We need the shelf that a safety scanner hangs from, beside the mast foot of a driverless stacker. There is one each side, mirrored, so 300 a year.

Datum: the scanner's vertical axis at its top face, 220 above the floor; x outward, y toward the forks.
- Scanner: 0.9 kg, four M5 threads 10 deep on a 56 square, cable plug 12 across on the axis.
- Chassis side plate: 8 thick, inside face at x = -13, ending at y = -60.
- Two posts, 12.7 across, stand on the shelf at (38, 0) and (0, 41) and carry a 2 kg hood.
- Hood walls inside: x = -47 from y = -13 onward; y = 54; and outboard from x = 41 at y = -60, through 59 at y = -35, to 50 at y = 54.
- Mast rail: face at x = -57.

The scanner's plane must stay level. Indoor use.

With only about 3 kg to carry, the shelf is shaped by its neighbours. I cut it flat from 12.7 mm S355 by laser and weld it to the side plate. A tongue runs 20 back along the plate's inside face, and the shelf also butts against the plate's end, so the weld turns a corner and resists tilting both ways.

The outline keeps 5 from the hood wall on the mast side and 4 from its end wall, enough for the hood to drop over it. Four 5.5 holes take the scanner's screws. A 20 long screw through 12.7 leaves 7.3 in the scanner's thread, short of its bottom. The 30 hole on the axis passes the 12 plug with 9 to spare all round.

There are no bends, countersinks or threads, so the same piece turned over serves the other side. It is powder-coated with the chassis.

CAD program (CadQuery, mm):

```python
"""Scanner shelf. x and y are the truck's, with the scanner's axis at (402, 35); z = 0 is the underside, against the scanner's top face."""

import cadquery as cq

T8 = 7.94
T13 = 12.7
CLEAR = {3: 3.4, 4: 4.5, 5: 5.5, 6: 6.6, 8: 9, 10: 11, 12: 13.5, 16: 17.5}
SIDE_X = 397
INSIDE_X = SIDE_X - T8
SCANNER_PITCH = 56
REAR_SCANNER = (402, 35)
CORNER_Y = -25


x, y = REAR_SCANNER
part = (
    cq.Workplane("XY")
    .polyline([(x - 42, -45), (INSIDE_X, -45), (INSIDE_X, CORNER_Y), (x + 25, CORNER_Y), (x + 50, 0), (x + 46, y + 50), (x - 42, y + 50)])
    .close()
    .extrude(T13)
)
part = part.edges("|Z and <X").fillet(4)
part = part.edges("|Z").edges(cq.selectors.BoxSelector((x + 20, CORNER_Y - 5, -1), (x + 55, 5, T13 + 1))).fillet(10)
part = part.edges("|Z").edges(cq.selectors.NearestToPointSelector((x + 46, y + 50, T13 / 2))).fillet(14)
part = (
    part.faces(">Z")
    .workplane(origin=(x, y, T13))
    .hole(30)
    .rarray(SCANNER_PITCH, SCANNER_PITCH, 2, 2)
    .hole(CLEAR[5])
)

result = part
```
